Rear end of a balancing cylinder on a robot. The cylinder swings through 25° about a fixed pin while it pulls.

Datum: pin axis and the cylinder's centre plane.
- Bearing: sealed roller bearing 50 × 80 × 40, centred on that plane, to be held both ways and greased from outside.
- The column's face and the pin's head stand 31 mm from that plane, one on each side, with spacers between them and the bearing.
- Cylinder foot: a flat steel disc Ø99, square to the cylinder's axis, 90 mm from the pin. The joint is permanent and need not hold oil.
- Pull: 43 kN in service, 72 kN at the bursting pressure.
- 400 a year, indoors.

Welding to the foot calls for a weldable steel, so this is S355, milled from plate 60 mm thick. That leaves 1 mm to the column's face and to the pin's head.

The outline is 124 mm high round the bearing and narrows to 76 at the foot, so its end lies within the Ø99 disc and leaves room for the weld, except at its corners. Beside the bore 22 mm of steel stands on each side. Two sections of 22 × 60 mm carry 43 kN at about 16 MPa, and 72 kN at 27. The size serves a stiff, round bore more than strength.

The bearing goes in from one face against a 10 mm shoulder with a Ø72 opening, and a circlip groove closes the other side. The bore is 0.012 under size for a light press, with a small lead-in. An M6 hole in the top edge takes a grease nipple and leads straight to the bearing.

The model, in CadQuery:

```python
"""Cylinder eye. The pin's axis is x = y = 0. z = 0 is the face toward the column, so the cylinder's centre plane is z = 30. The foot is at x = 90, and y points up."""

import math
import cadquery as cq

BEARING_FIT = 0.012
LEAD_SLOPE = math.tan(math.radians(60))  # of a lead-in for a seal
EYE_BEARING, PIVOT_WIDTH = 80, 40


def bearing_seats(t, width):
    """A shoulder, the bore, and the groove of a DIN 472 ring."""
    shoulder, bore, groove = (EYE_BEARING - 8) / 2, (EYE_BEARING - BEARING_FIT) / 2, 83.5 / 2
    floor, ring, lead = (t - width) / 2, (t + width) / 2, 0.6
    return (
        cq.Workplane("XZ")
        .polyline([
            (0, 0), (shoulder, 0), (shoulder, floor), (bore, floor),
            (bore, ring), (groove, ring), (groove, ring + 2.65), (bore, ring + 2.65),
            (bore, t - lead * LEAD_SLOPE), (bore + lead, t), (0, t),
        ])
        .close()
        .revolve(360, (0, 0, 0), (0, 1, 0))
    )


points = [(-62, -62), (45, -62), (90, -38), (90, 38), (45, 62), (-62, 62)]
t = 60

part = (
    cq.Workplane("XY")
    .polyline(points).close()
    .extrude(t)
    .edges(cq.selectors.BoxSelector((44, -63, -1), (46, 63, t + 1))).fillet(40)
    .edges("|Z and <X").fillet(61)
)
part = part.cut(bearing_seats(t, PIVOT_WIDTH))

# Threads are drawn at their major diameter
side = cq.Workplane("XZ", origin=(0, 62, t / 2))
part = part.cut(side.circle(5 / 2).extrude(23)).cut(side.circle(6 / 2).extrude(8))

result = part
```
